Behind the chamber of a laboratory oven lies a 50 mm board of glass wool, about 0.2 kg. This hatch holds it in, and comes off to reach the tube nuts behind the wool.

Datum: bench, middle of the cabinet; x right, z up, in mm.
- Opening to close: x ±146, from the deck's top at z 159 up to z 514, in a flat steel sheet.
- M3 threads in that sheet at x ±155, z 260 and 470.
- A vacuum flange, 40 in diameter, passes through at x 0, z 440.
- Depth: 9.5 behind the sheet to the oven's rear cover, and cooling air must still flow there.
- Way out: between cabinet flanges 390 apart.
- Warm, dry air; no load but the wool. One per oven, 400 a year.

With only a light wool board to hold, the hatch can be the thinnest sheet that stays flat in handling: 0.5 mm aluminium 5052, laser cut, with no folds and no coating. Bare aluminium doesn't rust in warm air and reflects heat. Being flat, it leaves almost all of the 9.5 mm behind the sheet to the cooling air.

It laps the opening by 18 mm at both sides and the top, which puts the four M3 screws in the middle of the lap. The result is 328 x 372 mm, and passes between the cabinet's flanges with 31 mm to spare on each side. The lower edge stops 1 mm above the deck, so it never has to be forced in. A 42 mm hole clears the vacuum flange by 1 mm all round, and the hatch draws straight off over it.

The part in CadQuery (millimetres):

```python
"""Liner hatch. Comes out with the back wool through the rear cover's opening, and lays the ports' nuts open."""

import cadquery as cq

SIDES = (-1, 1)
CLEAR = {3: 3.4, 4: 4.5, 5: 5.5, 6: 6.6}
SKIN_T = 1
LINER_T = 0.5
DECK_Z = 159
AXIS_Z = 373
BORE_DEPTH = 304
WALL = 2.5
MOUTH_Y = 48
BACK_Y = MOUTH_Y + BORE_DEPTH
BACK_OUT = BACK_Y + WALL
HOOP_W = 277
KF_PORT = (0, 67)
KF_D = 40
JACKET = HOOP_W + 1
WOOL_T = 50
RIB_WOOL_T = 10
WOOL_END = BACK_OUT + RIB_WOOL_T
LINER_END = WOOL_END + WOOL_T - SKIN_T
HATCH_W, HATCH_TOP, HATCH_LAP = JACKET + 14, AXIS_Z + JACKET / 2 + 2, 18  # the opening in the liner's back
HATCH_Y, HATCH_SCREW_ZS = LINER_END + SKIN_T, (260, 470)


def across(y):
    """The x, z plane at depth y; its normal points to the front."""
    return cq.Workplane("XZ", origin=(0, y, 0))


def on_back(port):
    """x and z in the cabinet of a port in the chamber's back."""
    return port[0], AXIS_Z + port[1]


HATCH_SCREW_XZ = [(s * (HATCH_W + HATCH_LAP) / 2, z) for s in SIDES for z in HATCH_SCREW_ZS]

low, high = DECK_Z + 1, HATCH_TOP + HATCH_LAP
part = (
    across(HATCH_Y)
    .center(0, (low + high) / 2)
    .rect(HATCH_W + 2 * HATCH_LAP, high - low)
    .extrude(-LINER_T)
    .edges("|Y")
    .fillet(3)
)
for points, d in (([on_back(KF_PORT)], KF_D + 2), (HATCH_SCREW_XZ, CLEAR[3])):
    part = part.cut(across(HATCH_Y).pushPoints(points).circle(d / 2).extrude(-LINER_T))

result = part
```
